Kibble store for a cat feeder, at least 80 ml, filled from above and washed by hand. A cat will pull and push at it; only a twist may free it. Datum: dispenser axis and the ledge it sits on, outlet toward -y.

- Below: a spigot of radius 37 with four lugs to radius 38, undersides at +2, each 18° long, at 45, 135, 215 and 325° from +x.
- Inside: a loose metering floor of radius 36.9, top at +6.1, to be held down; a rotor of radius 34.8 up to +18.1, with a cone of radius 13 on it up to +28.1.
- A silicone wiper hangs from two 3.2 mm pegs on radius 23.5, ±20° from the outlet, ending at +32.7. It must lie over the outlet side.
- Above: a twist-on cap. Its sleeve, 42.3 mm inside, seats at +48.5, with two beads in to radius 20.25, tops at +50.3. Closed, these lie at ±x, and two sprung tongues with the same bead at 84.5 and 264.5°. Its dome's inside has radius 37.4 at +18 and 33.1 at +39, and ends at +63.

The cap should open before the hopper does. 50,000 a year.

The cap's dome sets the outside, so I follow it closely and keep the wall near 1.5 mm. A neck, 36.8 mm inside, rises to +56.4 into the dome and uses height that would be wasted. Between rotor and brim there are about 105 ml. The wiper and the room it covers take about 14, so over 80 remain.

It is food-grade PP, moulded. The lower bead strips off the core over a 30° ramp, and a split ring forms the neck under its lugs.

That bead, radius 37.2, has four gaps for the spigot's lugs. A 24° turn brings it under them, and ribs stop the turn at both ends. The spacing is uneven, so the hopper fits only one way and the wiper always lies over the outlet. A shoulder at +6.3 holds the metering floor down with 0.2 mm of play.

Ridges overlap the lugs by 0.25 mm and click home. The neck has two lugs for the cap and two lighter clicks, so the cap should turn first. Both torques need testing.

The model, in CadQuery:

```python
"""Hopper, about the dispenser's axis. The ledge it sits on is at z = 74."""

import math
import cadquery as cq

DRAFT = 1
FOOT_TOP_Z = 74
SPIGOT_R = 37
SPIGOT_Z = 78.3
BAYONET_R, BAYONET_Z, BAYONET_ARC, BAYONET_TURN, BAYONET_CLICK = 38, 76, 18, 24, 0.25  # the hopper turns on, and clicks home at about 1 N m
BAYONET_ANGLES, STRIP_ANGLE = (45, 135, 215, 325), 30  # uneven, so that the wiper can only lie over the outlet side
FLOOR_R = 36.9
FLOOR_T = 1.8
FLOOR_Z = SPIGOT_Z + FLOOR_T
PEG_D, PEG_R, PEG_ANGLE, PEG_Z = 3.2, 23.5, 20, 106.2
HOPPER = [(40.2, FOOT_TOP_Z), (38.1, 84), (37.2, 92), (36.3, 100), (34.7, 107), (32.5, 113.5), (30.7, 118), (28.1, 122.5)]  # from z = 92 up it runs 0.2 to 0.4 clear of the cap
HOPPER_INSIDE = [(36.4, FLOOR_Z + 0.2), (35.7, 92), (34.8, 100), (33.2, 107), (31, 113.5), (29.9, 116.5), (27.4, 121)]
NECK_R, NECK_BORE_R, NECK_Z = 20, 18.4, 130.4  # the neck rises into the cap's dome, and there are about 105 ml between rotor and brim, before the wiper goes in
LUG_W = 10
LUG_H = 1
LUG_Z = 124.8
CLICK_H = 0.65
CLICK_RAMP = 30


def tan(degrees):
    return math.tan(math.radians(degrees))


def polar(radius, degrees):
    return radius * math.cos(math.radians(degrees)), radius * math.sin(math.radians(degrees))


PEGS = [polar(PEG_R, side * PEG_ANGLE - 90) for side in (-1, 1)]


def turn(body, degrees):
    """The body, turned about z."""
    return body.rotate((0, 0, 0), (0, 0, 1), degrees)


def click(tip_r, root_r, z0, z1):
    """An upright ridge on +x with two ramps, over which a bayonet clicks."""
    half = 0.15 + abs(tip_r - root_r) / tan(CLICK_RAMP)
    return (
        cq.Workplane("XY", origin=(0, 0, z0))
        .polyline([(tip_r, -0.15), (tip_r, 0.15), (root_r, half), (root_r, -half)])
        .close()
        .extrude(z1 - z0)
    )


top_z, lip_z, shoulder_z = HOPPER[-1][1], HOPPER_INSIDE[-1][1], HOPPER_INSIDE[0][1]
bead_r, groove_r = SPIGOT_R + 0.2, BAYONET_R + 0.15
ramp_z = lambda r: BAYONET_Z - 0.1 + (r - BAYONET_R) * tan(STRIP_ANGLE)
gap = BAYONET_R * math.radians(BAYONET_ARC / 2) + 0.8

# the bayonet's bead, with a gap and a lead-in for each lug of the spigot
bead = (
    cq.Workplane("XZ")
    .polyline([
        (bead_r + 0.5, FOOT_TOP_Z),
        (groove_r + 0.4, FOOT_TOP_Z),
        (groove_r + 0.4, ramp_z(groove_r + 0.4)),
        (bead_r, ramp_z(bead_r)),
        (bead_r, FOOT_TOP_Z + 0.5),
    ])
    .close()
    .revolve(360, (0, 0, 0), (0, 1, 0))
)
entry = (
    cq.Workplane("YZ", origin=(SPIGOT_R - 2, 0, 0))
    .polyline([
        (-gap, FOOT_TOP_Z - 1),
        (gap, FOOT_TOP_Z - 1),
        (gap, BAYONET_Z - 0.8),
        (gap + 2, BAYONET_Z + 0.4),
        (-gap, BAYONET_Z + 0.4),
    ])
    .close()
    .extrude(6)
)
for a in BAYONET_ANGLES:
    bead = bead.cut(turn(entry, a - BAYONET_TURN))

hopper = (
    cq.Workplane("XZ")
    .spline(HOPPER)
    .lineTo(NECK_R, top_z)  # the neck
    .lineTo(NECK_R - 0.07, NECK_Z - 0.3)
    .lineTo(NECK_R - 0.35, NECK_Z)
    .lineTo(NECK_BORE_R, NECK_Z)
    .lineTo(NECK_BORE_R + 0.1, lip_z)
    .lineTo(*HOPPER_INSIDE[-1])
    .spline(HOPPER_INSIDE[::-1])
    .lineTo(FLOOR_R + 0.3, shoulder_z)  # traps the metering floor
    .lineTo(groove_r, BAYONET_Z + 1)
    .lineTo(groove_r + 0.05, FOOT_TOP_Z)
    .close()
    .revolve(360, (0, 0, 0), (0, 1, 0))
    .union(bead)
)

# ribs end the turn both ways, and each lug passes a click
rib_h = shoulder_z + 0.2 - (FOOT_TOP_Z + 1)
less = rib_h * tan(DRAFT)
rib = (
    cq.Workplane("XY", origin=(bead_r + 0.75, 0, shoulder_z + 0.2))
    .rect(1.4, 2)
    .workplane(offset=-rib_h)
    .rect(1.4 - 2 * less, 2 - 2 * less)
    .loft(ruled=True)
)
bayonet_click = click(BAYONET_R - BAYONET_CLICK, groove_r + 0.4, FOOT_TOP_Z + 1, shoulder_z - 1)
for a in BAYONET_ANGLES:
    for end in (BAYONET_ARC / 2 + 1.7, -BAYONET_TURN - BAYONET_ARC / 2 - 2.8):
        hopper = hopper.union(turn(rib, a + end))
    hopper = hopper.union(turn(bayonet_click, a - BAYONET_ARC / 2 - 1.3))

# two lugs on the neck hold the cap, and two clicks keep it turned
ends = (
    cq.Workplane("YZ")
    .polyline([
        (-LUG_W / 2 + 1.2, LUG_Z),
        (LUG_W / 2 - 1.2, LUG_Z),
        (LUG_W / 2, LUG_Z + 0.5),
        (LUG_W / 2, NECK_Z),
        (-LUG_W / 2, NECK_Z),
        (-LUG_W / 2, LUG_Z + 0.5),
    ])
    .close()
    .extrude(2 * NECK_R, both=True)
)
lugs = (
    cq.Workplane("YZ")
    .polyline([
        (NECK_R - 0.3, LUG_Z),
        (NECK_R + LUG_H, LUG_Z),
        (NECK_R + LUG_H, LUG_Z + 0.7),
        (NECK_R - 0.3, NECK_Z - 0.1),
    ])
    .close()
    .revolve(360, (0, 0, 0), (0, 1, 0))
    .intersect(ends)
)
hopper = hopper.union(lugs)
cap_click = click(NECK_R + CLICK_H, NECK_R - 0.3, top_z, LUG_Z)
for a in (90, 270):
    hopper = hopper.union(turn(cap_click, a))

# two pegs carry the wiper
peg_r, peg_end_z = (PEG_D + 0.2) / 2, PEG_Z + 0.5
peg_tip_r = peg_r - (lip_z - peg_end_z) * tan(0.5)
peg = (
    cq.Workplane("XZ")
    .polyline([
        (0, lip_z),
        (peg_r, lip_z),
        (peg_tip_r, peg_end_z + 0.5),
        (peg_tip_r - 0.5, peg_end_z),
        (0, peg_end_z),
    ])
    .close()
    .revolve(360, (0, 0, 0), (0, 1, 0))
)
for x, y in PEGS:
    hopper = hopper.union(peg.translate((x, y, 0)))

result = hopper
```
